Under the front of each seat row in an open-sided shuttle, a cross member carries half the row from supports centred at x = ±330 mm, with the seat base 25 mm above those supports. Side handrails of 22 mm tube stand on it at x = ±511, and two fore-and-aft seat members meet its rear face at x = ±400. Over bumps the half row weighs 3.4 kN spread over 976 mm, a rider pulling a handrail adds 70 Nm at one end, and 300 members a year must survive damp and salt.

The 25 mm between supports and seat base sets the height, so I start with 25 x 25 mm box tube and look for the wall.

The seat load is 3.48 N/mm. At midspan it makes 3.48 x (660²/8 - 158²/2) = 146 Nm, and a pull on one handrail adds half of its 70 Nm there. With a 2.5 mm wall the section modulus is about 1,420 mm³, so the worst stress is 127 MPa. S355 carries that with a factor of 2.8.

The tube is sawn square to 1,050 mm. It reaches 3 mm past the outside of each handrail, which leaves a ledge for the weld. All steel neighbours are welded on, so the beam has no holes to weaken it. Against damp and salt the welded frame is painted, and then a polyethylene plug is pressed into each open end of the tube.

The model, in OpenSCAD:

```openscad
// Seat beam. It lies along z from its right end, so the brief's x = 0 is at z = 525.

$fn = 96;

LIGHT = [25, 25, 2.5];
SEAT_BEAM_X = 525;
section = LIGHT;
length = 2 * SEAT_BEAM_X;

w = section[0];
h = section[1];
wall = section[2];

module rounded_rectangle(w, h, r) {
    offset(r = r)
        square([w - 2 * r, h - 2 * r], center = true);
}

linear_extrude(height = length)
    difference() {
        rounded_rectangle(w, h, 1.5 * wall);
        rounded_rectangle(w - 2 * wall, h - 2 * wall, 0.5 * wall);
    }
```
